Two of these, face to face, form the closed magnetic core of a 10,000 V, 50 Hz measuring transformer with 16,750 primary turns. Flux density may reach 1.2 T at rated voltage, and each joint must close to well under 0.05 mm. The upper limbs enter a 114 mm long tube from both ends and meet at its middle; its bore is 61.4 x 43.4 mm and also passes a 0.6 mm steel strap, which runs round the outside of the pair at 2.5 kN. Legs and lower limb later get a 3 mm wrap, with the tube fitting between the wrapped legs. The coil's live surface hangs 36 mm below the upper limb and needs 15 mm to the wrapped steel, while the lower limb rests on a flat plate 112 x 60 mm. Production takes 6,000 halves a year.

The flux limit sets the section. A limb of 42 x 60 mm holds about 24 cm² of steel, which gives 10,000 / (4.44 x 50 x 16,750 x 0.0024) = 1.12 T. In the tube it leaves 0.7 mm all round, enough for the strap.

Grain-oriented strip is wound on a mandrel, annealed, bonded and cut in two, so the flux follows the grain round every corner. The window is 120 mm long: the 114 mm tube and two wraps. Its height of 56 mm covers the 36 + 15 + 3 mm needed under the limb. A 4 mm inside radius grows with the 42 mm build to 46 mm outside, and that leaves the 112 mm flat for the plate.

Both cut faces are ground in one holding, so that they lie in one plane and close to 0.025 mm. The strap's two strands press them with a mean 1 MPa.

The model, in build123d:

```python
"""Core half. Strip wound on a mandrel, annealed, bonded and cut in two. The faces are ground and etched, and the halves stay a pair."""

from build123d import *

WINDOW_L = 120
WINDOW_H = 56
WINDOW_R = 4
STACK = 60
LIMB = 42
CORE_L, CORE_H, CORE_R = WINDOW_L + 2 * LIMB, WINDOW_H + 2 * LIMB, WINDOW_R + LIMB
stock = 0

with BuildPart() as half:
    with BuildSketch(Plane.XZ):
        RectangleRounded(CORE_L, CORE_H, CORE_R)
        RectangleRounded(WINDOW_L, WINDOW_H, WINDOW_R, mode=Mode.SUBTRACT)
    extrude(amount=STACK / 2, both=True)
    split(bisect_by=Plane.YZ.offset(-stock))

result = half.part
```
